A robotic little finger bends its last joint without a motor: a tie between the first and third bones does it. The two joint axes are 17 mm apart. One 2 mm pin stands on the first bone, 4.9 mm beyond the middle joint's axis in that bone's direction. The other stands on the last bone, 4.8 mm from the last joint's axis and 70° toward the palm from that bone's direction. With the middle joint straight, the last bone must lean back 8°. The tie runs outside the cheeks, where the pins are turned down to 1.97 mm and leave 1.2 mm before the grooves of their 4 mm clips. A push of 20 N at the fingertip, 16.5 mm past the last joint, loads it in tension. Ten a year, dry use.

The straight pose sets the length. The pins are then 14.35 mm apart along the finger and 4.24 mm across it, so the eyes are 15.0 mm apart.

In that pose the tie passes 3.4 mm from the last joint's axis: 20 N × 16.5 / 3.4 = 97 N. A flat bar 1 mm thick fits between cheek and clip with 0.2 mm in all to spare. At 4.6 mm width, 2.6 mm² is left beside each eye, so the stress is 37 MPa.

Strength would allow a softer metal, but play at the eyes shows at the fingertip. Hard 301 spring steel resists wear and stays flat. The laser cuts the outline and undersized holes, and the eyes are reamed to 2 mm in a jig, which fixes their distance. The ends are round about the eyes, so nothing sticks out as the tie swings.

CAD program (CadQuery, mm):

```python
"""Short coupling link."""

import math
import cadquery as cq

CRANK_A, CRANK_A_ANGLE, CRANK_B, CRANK_B_ANGLE, DIP_STRAIGHT = 4.9, 0, 4.8, 70, -8  # coupling link
COUPLER_T = 1
LINK_PIN_D = 2


def polar(r, angle):
    return r * math.cos(math.radians(angle)), r * math.sin(math.radians(angle))


def coupler_length(middle):
    a, b = polar(CRANK_A, CRANK_A_ANGLE), polar(CRANK_B, CRANK_B_ANGLE + DIP_STRAIGHT)
    return round(math.dist(a, (middle + b[0], b[1])), 1)


middle = 17  # little finger

length = coupler_length(middle)
link = (
    cq.Workplane("XY")
    .center(length / 2, 0)
    .slot2D(length + 2 * 2.3, 2 * 2.3)
    .extrude(COUPLER_T)
    .faces(">Z")
    .workplane(origin=(0, 0, 0))
    .pushPoints([(0, 0), (length, 0)])
    .hole(LINK_PIN_D)
)

result = link
```
